Design the front half of a pipette's body, 200 mm long and 31 wide (35 at the foot), wiped with isopropanol; 20,000 a year. With x across, y back from the tip's axis and z up from the foot, the rear half meets it at y -6 on six 2.2 mm screws from behind: x ±9.4, z 47 and 104; x ±5.2, z 193. The rear half's screw bosses end at y -2, and its foot plate fills the foot up to z 2, with a tab 9 mm wide up to z 4.2. The front half takes a filling knob's 6.9 mm neck (z 38 to 108), two lever legs (x 5.5 to 8.2, pivot y 8, z 128.5) that it stops after 30° with 36 N, a 20 × 24 key at z 15.2, a 23.5 tip flange at z 8, 3 mm hook trunnions at x ±10, z 29, a 35.6 wheel (y -8.3 to -4.3, z 168.5) with marks to read, on a 5.3 journal at x 0.5, and a glued panel 26.6 wide above z 152. Inside, it guides the abutment (a 29 mm ring on the tip's flange, z 12), the filling carriage's shutter (front at y -12) and the rack cover's wings (front at y -0.6), stops the key's release slide at y -12, and keeps the lever's return springs (5.4 across, x ±7.2, y -2), its 22 mm pivot pin and the pawl's 16 mm pin.

Most of the neighbours work through the front or the sides, so the shell is shaped to leave its mould straight forward. It is injection moulded in PC, which is tough and keeps its size; isopropanol around the screws has to be tested.

- The half is 9.5 mm deep over most of its length, so 0.6° of draft costs only 0.1 mm a side, and cross ribs are possible. Walls are 2 mm, but 1.1 mm under the panel, whose bed is sunk 0.9 mm.
- The wheel straddles the seam. Its side slots therefore open at the shell's edge and need no side cores.
- Six bosses, 5.4 mm across, have blind holes, so no screw shows in front.
- The lever's slots end in faces that lean 30°. The legs land flat on them: 36 / (2 × 2.7 × 2) = 3.3 MPa.
- The long slot is 7.5 mm wide, which leaves the neck 0.3 mm a side.
- Eight short ribs reach 2 mm past the seam and align the halves.

The model, in FreeCAD:

```python
"""Front shell."""

import FreeCAD as App
import Part
from FreeCAD import Vector
from math import asin, cos, degrees, radians, sin, tan

DRAFT = 0.6
PLAY = 0.2
SLOPE = tan(radians(DRAFT))
GATE_LUG_W = 3
PIN = 2
SNUG = 0.05
BARB = 0.5
LENGTH, HALF, FRONT, BACK, SEAM, WALL, EDGE = 200, 15.5, -15.5, 14, -6, 2, 1.7
BODY = [  # z, half width, front, back
    (0, 17.5, -17, 15.5), (10, 17.4, -17, 15.5), (20, 17.2, -16.8, 15.3), (30, 16.8, -16.5, 15), (40, 16.3, -16.1, 14.6),
    (50, 15.8, -15.7, 14.2), *[(z, HALF, FRONT, BACK) for z in range(60, 100, 10)],
    (100, HALF, FRONT, 13.8), (110, HALF, FRONT, 12), (120, HALF, FRONT, 11.3), (130, HALF, FRONT, 13.7),
    *[(z, HALF, FRONT, BACK) for z in range(140, LENGTH + 1, 10)]]
FILL_SLOT_W = 7.5
FILL_SLOT = (36, 109.2)
TAB_W = 9
SCREWS = [(side * x, z) for x, z in ((9.4, 47), (9.4, 104), (5.2, 193)) for side in (1, -1)]
BOSS_JOINT = -2
PILOT = 1.85
PANEL_W, PANEL_Z, PANEL_T, PANEL_SUNK = 26.6, (152, 197.5), 1.1, 0.9
WINDOW_R, WINDOW_ANGLE, BEZEL = (4.6, 14), 57, 1.2
FLANGE_Z = (8, 12)
SEAT = 24
RING = 29
RING_FLATS = 23.2
RING_T = 1.6
RING_DROP = 2
RING_LIFT = 0.15
HOOK_X = 10
HOOK_Z = 29
HOOK_T = 13
TRUNNION = 3
RELEASE_Y = (-12, -10)
WEDGE_Z = (16, 20)
KEY_W = 20
KEY_H = 24
KEY_Z = 15.2
CARRIAGE_HALF = 5
SHUTTER_Y = (-12, -10.8)
PIVOT_Y = 8
PIVOT_Z = 128.5
SWING = 30
LEG_X = (5.5, 8.2)
LEG_Z = (134.5, 139)
STUD_Y, STUD_Z, STUD_R, RETURN_X = -2, 130.4, 1.3, 7.2
COVER_WING = (-0.6, 1)
WHEEL_R = 17.8
WHEEL_Z = 168.5
WHEEL_Y = (-8.3, -4.3)
JOURNALS = (5.4, 4.4)
THROW = 0.5


def polar(r, angle, centre=(0, 0)):
    return centre[0] + r * cos(radians(angle)), centre[1] + r * sin(radians(angle))


LEG_STOP = [polar(reach, 180 + SWING, polar(LEG_Z[0] - PIVOT_Z, 90 + SWING, (PIVOT_Y, PIVOT_Z))) for reach in (25, 19)]
POST_HALF = STUD_Z + STUD_R + SNUG - PIVOT_Z
PANEL_BED = FRONT + PANEL_SUNK
RING_TOP = FLANGE_Z[1] + RING_T


def outline(y, *pieces):
    """A closed wire at y; each piece is a line (2 points) or an arc (3 points) in x, z."""
    edges = []
    for piece in pieces:
        points = [Vector(x, y, z) for x, z in piece]
        curve = Part.LineSegment(*points) if len(points) == 2 else Part.Arc(*points)
        edges.append(curve.toShape())
    return Part.Wire(edges)


def block(x0, x1, y0, y1, z0, z1):
    return Part.makeBox(x1 - x0, y1 - y0, z1 - z0, Vector(x0, y0, z0))


def frustum(*ends):
    """A solid between two rectangles: x, x, z, z at y."""
    wires = [Part.makePolygon([Vector(x0, y, z0), Vector(x1, y, z0), Vector(x1, y, z1), Vector(x0, y, z1), Vector(x0, y, z0)])
             for x0, x1, z0, z1, y in ends]
    return Part.makeLoft(wires, True, True)


def rib(x0, x1, z0, z1, top, root, slope=SLOPE):
    """A block with these sizes at y = top, which grows by the draft toward y = root."""
    g = abs(root - top) * slope
    return frustum((x0, x1, z0, z1, top), (x0 - g, x1 + g, z0 - g, z1 + g, root))


def rib_pairs(rows, root):
    """Ribs on both sides; one that starts at x = 0 runs right across."""
    return [rib(a, b, *rest, root) for x0, x1, *rest in rows for a, b in ([(x0, x1), (-x1, -x0)] if x0 else [(-x1, x1)])]


def boss(x, z, d, top, root):
    """A round boss or hole, d across at y = top, which grows by the draft toward y = root."""
    high = abs(root - top)
    return Part.makeCone(d / 2, d / 2 + high * SLOPE, high, Vector(x, top, z), Vector(0, root - top, 0))


def turned(*points):
    """The outline (r, z) revolved about z."""
    wire = Part.makePolygon([Vector(0, r, z) for r, z in (*points, points[0])])
    return Part.Face(wire).revolve(Vector(0, 0, 0), Vector(0, 0, 1), 360)


def oval(angle, n):
    """A point of the unit oval: n = 2 is a circle, 4 nearly a square."""
    c, s = polar(1, angle)
    return polar((abs(c)**n + abs(s)**n)**(-1 / n), angle)


def spline(points, ways):
    """The cubic spline through points at parameters 0, 1, 2..., with the exact end derivatives in ways."""
    last = len(points) - 1
    slopes = [ways[0], *[Vector(0, 0, 0)] * (last - 1), ways[1]]
    for _ in range(40):  # converges on continuous curvature
        for i in range(1, last):
            slopes[i] = ((points[i + 1] - points[i - 1]) * 3 - slopes[i - 1] - slopes[i + 1]) * 0.25
    poles = [points[0], points[0] + slopes[0] * (1 / 3)]
    poles += [points[i] * 2 - points[i + 1] + (slopes[i] * 2 + slopes[i + 1]) * (1 / 3) for i in range(1, last)]
    poles += [points[last] - slopes[last] * (1 / 3), points[last]]
    curve = Part.BSplineCurve()
    curve.buildFromPolesMultsKnots(poles, [4] + [1] * (last - 1) + [4], [float(i) for i in range(last + 1)], False, 3)
    return curve.toShape()


def half_body(side, inset=0, past=0):
    """The front (-1) or rear (1) half of the housing, inset from its skin and reaching past the seam."""
    wires = []
    for z, half, front, back in BODY:
        half, high = half - inset, abs((back if side > 0 else front) - SEAM) - inset
        end = (z == 0) - (z == LENGTH)
        place = lambda x, h: Vector(x, SEAM + side * h, z + end * (inset + h * SLOPE))
        units = [oval(t, 4 if side > 0 else 2.6) for t in range(0, 181, 15)]
        points = [place((half - 2 * SLOPE * high * v) * u, high * v) for u, v in units]
        ways = [(place(-2 * SLOPE, way) - place(0, 0)) * (high * radians(15)) for way in (1, -1)]
        corners = [points[-1], *([place(-half, -past), place(half, -past)] if past else []), points[0]]
        wires.append(Part.Wire([spline(points, ways), *Part.makePolygon(corners).Edges]))
    body = Part.makeLoft(wires, True, False, False, 8)
    if inset:
        return body
    return body.makeFillet(EDGE, [e for e in body.Edges if e.BoundBox.YLength > 5])


def key_room():
    ends = []
    for y, play in ((-19, 0.25), (19, -0.2)):
        ellipse = Part.Ellipse(Vector(0, y, KEY_Z - KEY_H / 2 - play), Vector(KEY_W / 2 + play, y, KEY_Z), Vector(0, y, KEY_Z))
        ends.append(Part.Wire([ellipse.toShape()]))
    return Part.makeLoft(ends, True, True)


def wheel_room():
    room = turned(
        (12.5, WHEEL_Y[0] - 0.4), (15.4, WHEEL_Y[0] - 0.4), (WHEEL_R + 0.8, -6.6), (WHEEL_R + 0.9, SEAM),
        (WHEEL_R + THROW + PLAY, WHEEL_Y[1] + 0.5), (12.5, WHEEL_Y[1] + 0.5))
    return room.rotated(Vector(0, 0, 0), Vector(1, 0, 0), -90).translated(Vector(0, 0, WHEEL_Z))


def seat_room():
    """Mouth with lead-in, guide for the flange, and the room in which the abutment moves."""
    low, high, r, flat = FLANGE_Z[1] - RING_DROP, RING_TOP + RING_LIFT, RING / 2 + PLAY, RING_FLATS / 2 + PLAY
    mouth = turned((0, -1), (SEAT / 2 + 1.8, -1), (SEAT / 2, 0.8), (SEAT / 2, low), (0, low))
    return mouth.fuse(turned((0, low), (r, low), (r, high), (0, high)).common(block(-13, 13, -flat, flat, 0, 20)))


def window_outline(y, grow):
    """A fan with rounded outer corners, grown all round."""
    centre, side = (0, WHEEL_Z), 90 - WINDOW_ANGLE
    inner, outer = WINDOW_R[0] - grow, WINDOW_R[1] + grow
    r = 3.2 + grow
    a_in = side - degrees(asin(grow / inner))
    a_out = side + degrees(asin(3.2 / (outer - r)))
    corner = polar(outer - r, a_out, centre)
    right = [
        polar(outer, a_out, centre),
        polar(r, (a_out + side - 90) / 2, corner),
        polar(r, side - 90, corner),
        polar(inner, a_in, centre)]
    left = [(-x, z) for x, z in right]
    return outline(
        y,
        (left[0], (0, WHEEL_Z + outer), right[0]), right[0:3], right[2:4],
        (right[3], (0, WHEEL_Z + inner), left[3]), left[3:1:-1], left[2::-1])


def panel_outline(grow):
    half, round_z = PANEL_W / 2 + grow, PANEL_Z[0] + PANEL_W / 2
    top, r = PANEL_Z[1] + grow, 2 + grow
    y, way = SEAM - 1, Vector(0, -12, 0)
    wire = outline(
        y,
        ((-half, round_z), (-half, top - r)),
        ((-half, top - r), polar(r, 135, (r - half, top - r)), (r - half, top)),
        ((r - half, top), (half - r, top)),
        ((half - r, top), polar(r, 45, (half - r, top - r)), (half, top - r)),
        ((half, top - r), (half, round_z)),
        ((half, round_z), (0, PANEL_Z[0] - grow), (-half, round_z)))
    return Part.Face(wire).extrude(way).cut(Part.Face(window_outline(y, 0.15 - grow)).extrude(way))


def lug_pocket():
    """It takes the panel's lug, and leaves room under the skin for the gate's vestige"""
    half = GATE_LUG_W / 2 + PLAY
    return rib(-half, half, PANEL_Z[0] - 1, PANEL_Z[0] + PANEL_T + PLAY, PANEL_BED - SNUG, SEAM)


def leg_slots():
    """The drive lever's legs land flat on their lower ends; the tangs' barbs pass through them."""
    middle = (sum(LEG_X) - BARB) / 2
    reach = LEG_X[1] - middle + 0.25
    corners = [(-12, LEG_Z[1]), (-19, LEG_Z[1]), *LEG_STOP, (-12, LEG_Z[1])]
    return [Part.Face(Part.makePolygon([Vector(x - reach, y, z) for y, z in corners])).extrude(Vector(2 * reach, 0, 0))
            for x in (middle, -middle)]


ribs = [  # x, x, z, z, top
    (9.4, 11, WALL + 0.3, 10.5, -HOOK_T / 2 - 0.3), (10.8, 12.6, 8.6, 15.4, -HOOK_T / 2 - 0.3),  # guide flange and abutment
    (10.8, 12.6, 15, WEDGE_Z[1], RELEASE_Y[0]),  # stop the release slide
    (0, CARRIAGE_HALF, FILL_SLOT[0] - 1.3, FILL_SLOT[1] + 1.3, SHUTTER_Y[0] - PLAY),  # rim of the long slot
    (2.2, 3.4, 30, 160, SHUTTER_Y[0] - PLAY),  # guide the shutter
    (RETURN_X - 0.6, RETURN_X + 0.6, 111, 116, STUD_Y - 3.1),  # keep the return springs
    (LEG_X[1] + 0.45, LEG_X[1] + 1.6, PIVOT_Z - 6, PIVOT_Z + 6, SEAM - PLAY),  # keep the pawl's pin
    (10.2, 11.6, PIVOT_Z - POST_HALF + 0.16, PIVOT_Z + POST_HALF - 0.16, PIVOT_Y - PIN / 2),  # posts that keep the pivot pin
    (11, 12.6, PIVOT_Z - 0.7, PIVOT_Z + 0.7, 2),  # brace them
    (5.5, 6.7, 141, 150, COVER_WING[0] - PLAY),  # guide the cover
    (0, 3, WHEEL_Z + 13.8, WHEEL_Z + 15, WHEEL_Y[0] - 0.05),  # bears the detent's thrust
    *[row for z in (70, 95, 120, 148) for row in ((11.3, 13.3, z, z + 1.2, SEAM + 2), (11.3, HALF, z, z + 1.2, SEAM))]]  # align the shells
details = [
    *rib_pairs(ribs, -18),
    *[boss(x, z, 5.4, BOSS_JOINT, -18) for x, z in SCREWS],
    *[boss(x, HOOK_Z, TRUNNION + 2.6, -HOOK_T / 2 - PLAY, -18) for x in (HOOK_X, -HOOK_X)],
    boss(0, WHEEL_Z, 9.8, WHEEL_Y[0] - 1.6, -18),
    Part.Face(window_outline(-11.5, 0)).extrude(Vector(0, -6, 0))]
inside = details[0].multiFuse(details[1:]).removeSplitter().common(half_body(-1, 1.4, 16))

part = half_body(-1).cut(half_body(-1, WALL, 1)).fuse(inside).removeSplitter()
cuts = [
    rib(-20, 20, -1, WALL + 0.05, SEAM + 4, -20),
    key_room().common(block(-HALF, HALF, -20, -12, 0, 30)),
    panel_outline(0.15).cut(half_body(-1, PANEL_SUNK)),
    seat_room(),
    wheel_room().cut(block(-10, 10, -20, 0, 140, 195)),
    Part.makeLoft([window_outline(-16, -BEZEL), window_outline(-11, -BEZEL - 5 * tan(radians(3)))], True, True),
    *[rib(-FILL_SLOT_W / 2, FILL_SLOT_W / 2, *FILL_SLOT, y, -18, slope)
      for y, slope in ((-12, SLOPE), (FRONT + 0.7, 0.5))],  # the long slot and its bevelled rim
    *leg_slots(),
    lug_pocket(),
    block(-TAB_W / 2 - PLAY, TAB_W / 2 + PLAY, -19, -12, -1, 6),  # takes the foot plate's tab
    *[boss(x, z, PILOT - 0.1, -12, BOSS_JOINT) for x, z in SCREWS],
    *[boss(x, HOOK_Z, TRUNNION + 0.1, -12, 0) for x in (HOOK_X, -HOOK_X)],
    boss(THROW, WHEEL_Z, JOURNALS[0] + 0.1, -16, SEAM)]
for tool in cuts:
    part = part.cut(tool)

result = part.removeSplitter()
Part.show(result)
```
